Cables and hoses rise through the middle of a turning robot frame and then bend over. A plastic clamp block must hold them above the opening, and this part holds the block. Measure from the turning axis and the top of the deck. The block's back lies in an upright plane 34 mm behind the axis. Its middle is 67 mm up, it is 56 mm wide, and its two M8 inserts are 19 mm either side of centre. A round boss of 68 mm radius surrounds the opening and takes no screws. The free deck is to the near side, where two M8 holes can be tapped. A crank sweeps past 121 mm above the deck. The lines pull with up to 30 N in any direction. The deck gets wet. 400 a year.

The block hangs over a hole, so the support has to stand beside it and reach across. One piece of 4 mm S235, cut by laser and bent once, does both. It is tumbled to take the edges off, because cables lie near it, and painted.

The leg is 52 mm wide and starts 66 mm from the centre line, which keeps it and its foot about 6 mm clear of the boss. The arm is 32 mm wide and runs 30 mm past the centre, so it backs the whole block. Its top is 83 mm up, well under the crank. A 15 mm radius eases the inner corner between leg and arm.

The foot is 46 mm long and points away from the block, with two 9 mm holes 28 mm apart where a key can reach. A 30 N pull across the plate bends the leg just above the fold with about 13 MPa.

The part in CadQuery (millimetres):

```python
"""Harness post. z = 0 is the top of the deck, and x = 0 the plane of the block's back, 34 behind the turning axis; x points to the rear and y to the near side."""

import cadquery as cq

BOTH = (-1, 1)  # far side, near side
CLEAR = {3: 3.4, 4: 4.5, 5: 5.5, 6: 6.6, 8: 9, 10: 11, 12: 13.5, 16: 17.5, 20: 22, 24: 26}
ARM_HOLE_R = 19
BLOCK = (24, 56, 58)
BLOCK_SCREWS = [(0, way * ARM_HOLE_R) for way in BOTH]
STAND_LEG, STAND_FOOT, STAND_ARM, STAND_T, STAND_BEND = (66, 118), 46, (67, 32), 4, 4  # the post's leg from y, to y; its foot; height and width of its arm
STAND_SCREWS = [(31, 78), (31, 106)]


def post_outline(arm):
    """The harness post's leg up from the deck to its arm, which reaches over the opening, as a block as deep as the foot."""
    (inner, outer), half, tip = STAND_LEG, STAND_ARM[1] / 2, -BLOCK[1] / 2 - 2
    return (
        cq.Workplane("YZ")
        .polyline([(inner, 0), (outer, 0), (outer, arm + half), (tip, arm + half), (tip, arm - half), (inner, arm - half)])
        .close()
        .extrude(STAND_FOOT)
        .edges("|X and >Y and >Z")
        .fillet(20)
        .edges("|X and <Y")
        .fillet(5)
        .edges(cq.selectors.NearestToPointSelector((STAND_FOOT / 2, inner, arm - half)))
        .fillet(15)
    )


top = STAND_ARM[0] + STAND_ARM[1]
post = (
    cq.Workplane("XZ")
    .polyline([(0, 0), (STAND_FOOT, 0), (STAND_FOOT, STAND_T), (STAND_T, STAND_T), (STAND_T, top), (0, top)])
    .close()
    .extrude(STAND_LEG[1], both=True)
    .edges(cq.selectors.NearestToPointSelector((0, 0, 0)))
    .fillet(STAND_BEND + STAND_T)
    .edges(cq.selectors.NearestToPointSelector((STAND_T, 0, STAND_T)))
    .fillet(STAND_BEND)
    .intersect(post_outline(STAND_ARM[0]))
)
post = (
    post.copyWorkplane(cq.Workplane("YZ"))
    .pushPoints([(y, STAND_ARM[0] + z) for z, y in BLOCK_SCREWS])
    .circle(CLEAR[8] / 2)
    .cutBlind(STAND_T)
)
post = (
    post.copyWorkplane(cq.Workplane("XY"))
    .pushPoints(STAND_SCREWS)
    .circle(CLEAR[8] / 2)
    .cutBlind(STAND_T)
)

result = post
```
